Base and rear wall of a 16.8 kg benchtop plasma cleaner; 300 a year. Datum: mid-width at bench level, x forward, y right as seen from the front, z up, in mm.

- Rear face x −107, base underside z 18, front edge x 99.5. Cover inside: 454.6 wide, top at z 277.8, rear corners bent.
- Base, M4 (x; y): feet (±74; ±182), cover (±58, ±77; ±214), front wall (89; ±55, ±160), partition (−75, −5, 65; 73), chamber (−28, 68; −83, 7), transformer (−44, 40; 93, 165), deck (−30, 25; 198).
- Earth studs, M4, nuts on top: (−96; 215), (40; −160), driven from above; (−90; 157) under the fan and (44.4; −26) under the chamber, reached from the side.
- Rear (y; z): 120 fan (145; 168), holes 105 apart; inlet 28 × 36 (184; 62), screws ±20; M32 bush (−38; 161); M10 preset (130; 75), 3 mm peg at y 139.5; M4 for partition (73; 50, 147, 244), tie bar (−175; 252), cover (±60, ±180; 267), (±216.5; 120, 225).
- Cable ties: (5; 186), (66; 138).
- Vents 80 m³/h, openings up to 6 wide.
- Lifted at four times its weight.

Base and rear wall are one sheet folded to an L, so the corner that carries transformer, fan and chamber has no joint. It is 1.5 mm DC01, laser cut and folded, then powder coated with earthing faces and cover laps masked. At 300 a year the many holes cost only cutting time, with no press tool.

A 12 mm lip stiffens the rear wall's top edge. It stops at y ±205, because it would otherwise cover the earth stud at y 215 and block the nut driver. The rear wall is 451 wide against the base's 454, to clear the bends in the cover's rear corners.

Fifty-seven slots, 4 × 40, stand in three rows behind the chamber. They open 89 cm², so 80 m³/h leaves at about 2.5 m/s, and they stay under the 6 mm limit.

Lifting at four times the weight puts 660 N on the cover's screws, 82 N each if the eight in the base carry it alone. Holes for feet, inlet and rear cover screws take self-clinching nuts; the rest of the base's screws pass through from below.

The part in FreeCAD (millimetres):

```python
"""Chassis."""

import math

import FreeCAD as App
import Part
from FreeCAD import Vector

X, Y, Z = Vector(1, 0, 0), Vector(0, 1, 0), Vector(0, 0, 1)
CLEAR = {3: 3.4, 4: 4.5}
CLINCH = {3: (4.2, 6.3, 1.5), 4: (5.4, 7.9, 2)}  # hole, body, height
STUD_D = 4
CUT_PLAY = 0.2  # round a unit that stands in a laser-cut opening
HEIGHT = 279
FOOT_H = 18
FEET = [(x, y) for x in (-74, 74) for y in (-182, 182)]
COVER_T = 1.2
REAR_X, PANEL_X = -107, 101  # outer faces of the rear wall and the front panel
COVER_SCREWS = [(x, y) for y in (-214, 214) for x in (-77, -58, 58, 77)]
SHEET_T = 1.5
FLOOR_Z = FOOT_H + SHEET_T
FRAME_W, FRAME_TOP = 454, HEIGHT - COVER_T - 0.5
REAR_IN, REAR_W = REAR_X + SHEET_T, 451  # the rear wall clears the bends of the cover's flanges
WALL_X = PANEL_X - SHEET_T  # outer face of the front wall
LIP = 12
SILL_W = 410
SILL_SCREWS = [(89, y) for y in (-160, -55, 55, 160)]
PARTITION_Y = 82  # its face toward the coil
BEND_CLEAR = 1
PARTITION_FLOOR_SCREWS = [(x, PARTITION_Y - 9) for x in (-75, -5, 65)]
PARTITION_REAR_SCREWS = [(PARTITION_Y - 9, z) for z in (50, 147, 244)]
VENT_W, VENT_L = 4, 40
TIE_BAR = (-175, 252)
LAP_Y, LAP_Z, LAP_ROW, LAP_COLUMN = 216.5, 267, (-180, -60, 60, 180), (120, 225)
LAP_SCREWS = [(y, LAP_Z) for y in LAP_ROW] + [(s * LAP_Y, z) for s in (-1, 1) for z in LAP_COLUMN]
BUSH_HOLE = 10.2
PEG_R = 9.5
PEG_D = 3
AXIS_Y, AXIS_Z = -38, 161  # the chamber's axis
BUFFER_D = 32
REAR_VENTS = [(AXIS_Y + 10 * i, AXIS_Z + v) for i in range(-9, 10) for v in (-105, -55, 55)]
COIL_X = 20
COIL_PITCH = 15
COIL_TURNS = 5.75
COIL_L = COIL_PITCH * COIL_TURNS
LEAD_RISE = 10
LEAD_BEND_R = 15
GRID_LEAD = (COIL_X + COIL_L / 2, AXIS_Z + LEAD_RISE + LEAD_BEND_R)
FEEDBACK_TURNS = 1.25
TAP_X = GRID_LEAD[0] - FEEDBACK_TURNS * COIL_PITCH
COMB_L = 120
ANGLE_SCREW_U = 45
ANGLE_SCREW_IN = 12
TAP_STUD = (TAP_X, AXIS_Y + 12)
FAN = (145, 168)
FAN_THROAT = 115
FAN_HOLES = 105
FAN_SCREWS = [(FAN[0] + u * FAN_HOLES / 2, FAN[1] + v * FAN_HOLES / 2) for u in (-1, 1) for v in (-1, 1)]
INLET = (184, 62)
INLET_BODY = (28, 36, 42)
INLET_CORNER_R = 2
INLET_HOLES = 40
PRESET = (130, 75)
INLET_SCREWS = [(INLET[0] + u * INLET_HOLES / 2, INLET[1]) for u in (-1, 1)]
EARTH_STUD = (-96, 215)
BOND_STUD = (40, -160)
FAN_STUD = (-90, 157)
STACK = 50
CORE_LIFT = 4
CORE = (-2, 129, FLOOR_Z + CORE_LIFT)
CORE_FOOT_X, CORE_FOOT_Y = 42, 11
CORE_SCREWS = [(CORE[0] + u * CORE_FOOT_X, CORE[1] + v * (STACK / 2 + CORE_FOOT_Y)) for v in (1, -1) for u in (-1, 1)]
PILLARS = [(x, 198) for x in (-30, 25)]
FLOOR_STUDS = [EARTH_STUD, BOND_STUD, FAN_STUD, TAP_STUD]
MAINS_TIE = (5, 186)
PRIMARY_TIE = (66, 138)
TIE_HOLE, TIE_SPAN = 3.2, 8


def at_x(x, spots):
    return [Vector(x, y, z) for y, z in spots]


def at_z(z, spots):
    return [Vector(x, y, z) for x, y in spots]


def drill(points, way, d):
    """Cutters for round holes through a sheet."""
    return [Part.makeCylinder(d / 2, SHEET_T, p, way) for p in points]


def tie_holes(points, way, across):
    """Two holes through a sheet for each cable tie."""
    return drill([p + across * (s * TIE_SPAN / 2) for p in points for s in (-1, 1)], way, TIE_HOLE)


def block(xs, ys, zs):
    size = [abs(s[1] - s[0]) for s in (xs, ys, zs)]
    return Part.makeBox(*size, Vector(min(xs), min(ys), min(zs)))


def outline(corners):
    """A flat face with corners (x, y, z) or, for a rounded right-angled corner, (x, y, z, radius)."""
    points = [Vector(*c[:3]) for c in corners]
    bends = []
    for i, corner in enumerate(corners):
        p = points[i]
        if len(corner) == 3:
            bends.append([p])
            continue
        before = (points[i - 1] - p).normalize() * corner[3]
        after = (points[(i + 1) % len(points)] - p).normalize() * corner[3]
        bends.append([p + before, p + (before + after) * (1 - math.sqrt(0.5)), p + after])
    edges = []
    for bend, following in zip(bends, bends[1:] + bends[:1]):
        if len(bend) == 3:
            edges.append(Part.Arc(*bend).toShape())
        edges.append(Part.LineSegment(bend[-1], following[0]).toShape())
    return Part.Face(Part.Wire(edges))


def vent(y, z):
    """An upright slot in the rear wall."""
    r = VENT_W / 2
    h = VENT_L / 2 - r
    a, b = Vector(REAR_X, y + r, z - h), Vector(REAR_X, y + r, z + h)
    c, d = Vector(REAR_X, y - r, z + h), Vector(REAR_X, y - r, z - h)
    wire = Part.Wire([
        Part.LineSegment(a, b).toShape(),
        Part.Arc(b, Vector(REAR_X, y, z + h + r), c).toShape(),
        Part.LineSegment(c, d).toShape(),
        Part.Arc(d, Vector(REAR_X, y, z - h - r), a).toShape(),
    ])
    return Part.Face(wire).extrude(X * SHEET_T)


ANGLE_SCREWS = [(COIL_X + s * (COMB_L / 2 - ANGLE_SCREW_IN), AXIS_Y + u * ANGLE_SCREW_U) for s in (-1, 1) for u in (-1, 1)]

# the folded sheet: lip, rear wall and floor, inner bend radius SHEET_T
end_y = -FRAME_W / 2
section = outline([
    (REAR_X + LIP, end_y, FRAME_TOP),
    (REAR_X, end_y, FRAME_TOP, 2 * SHEET_T),
    (REAR_X, end_y, FOOT_H, 2 * SHEET_T),
    (WALL_X, end_y, FOOT_H),
    (WALL_X, end_y, FLOOR_Z),
    (REAR_IN, end_y, FLOOR_Z, SHEET_T),
    (REAR_IN, end_y, FRAME_TOP - SHEET_T, SHEET_T),
    (REAR_X + LIP, end_y, FRAME_TOP - SHEET_T),
])
past_bend = 2 * SHEET_T + BEND_CLEAR
chassis = section.extrude(Y * FRAME_W)
for side in (-1, 1):  # the lip ends short, so that a nut driver reaches the earth stud
    chassis = chassis.cut(block((REAR_X, REAR_X + past_bend), (side * REAR_W / 2, side * FRAME_W / 2), (FOOT_H, FRAME_TOP)))
    chassis = chassis.cut(block((REAR_X, REAR_X + LIP), (side * SILL_W / 2, side * FRAME_W / 2), (FRAME_TOP - past_bend, FRAME_TOP)))

# floor
holes = drill(at_z(FOOT_H, FEET), Z, CLINCH[4][0])
holes += drill(at_z(FOOT_H, COVER_SCREWS + SILL_SCREWS + PARTITION_FLOOR_SCREWS + ANGLE_SCREWS + CORE_SCREWS + PILLARS), Z, CLEAR[4])
holes += drill(at_z(FOOT_H, FLOOR_STUDS), Z, STUD_D)
holes += tie_holes(at_z(FOOT_H, [MAINS_TIE]), Z, Y)
holes += tie_holes(at_z(FOOT_H, [PRIMARY_TIE]), Z, X)

# rear wall
holes += drill(at_x(REAR_X, [FAN]), X, FAN_THROAT)
inlet_w, inlet_h = INLET_BODY[0] + 2 * CUT_PLAY, INLET_BODY[1] + 2 * CUT_PLAY
inlet = outline([
    (REAR_X, INLET[0] + u * inlet_w / 2, INLET[1] + v * inlet_h / 2, INLET_CORNER_R)
    for u, v in ((-1, -1), (1, -1), (1, 1), (-1, 1))
])
holes.append(inlet.extrude(X * SHEET_T))
holes += drill(at_x(REAR_X, [(AXIS_Y, AXIS_Z)]), X, BUFFER_D + 2 * CUT_PLAY)
holes += [vent(y, z) for y, z in REAR_VENTS]
holes += drill(at_x(REAR_X, FAN_SCREWS + PARTITION_REAR_SCREWS + [TIE_BAR]), X, CLEAR[4])
holes += drill(at_x(REAR_X, INLET_SCREWS), X, CLINCH[3][0])
holes += drill(at_x(REAR_X, LAP_SCREWS), X, CLINCH[4][0])
holes += drill(at_x(REAR_X, [PRESET]), X, BUSH_HOLE)
holes += drill(at_x(REAR_X, [(PRESET[0] + PEG_R, PRESET[1])]), X, PEG_D + CUT_PLAY)

result = chassis.cut(holes).removeSplitter()
Part.show(result)
```
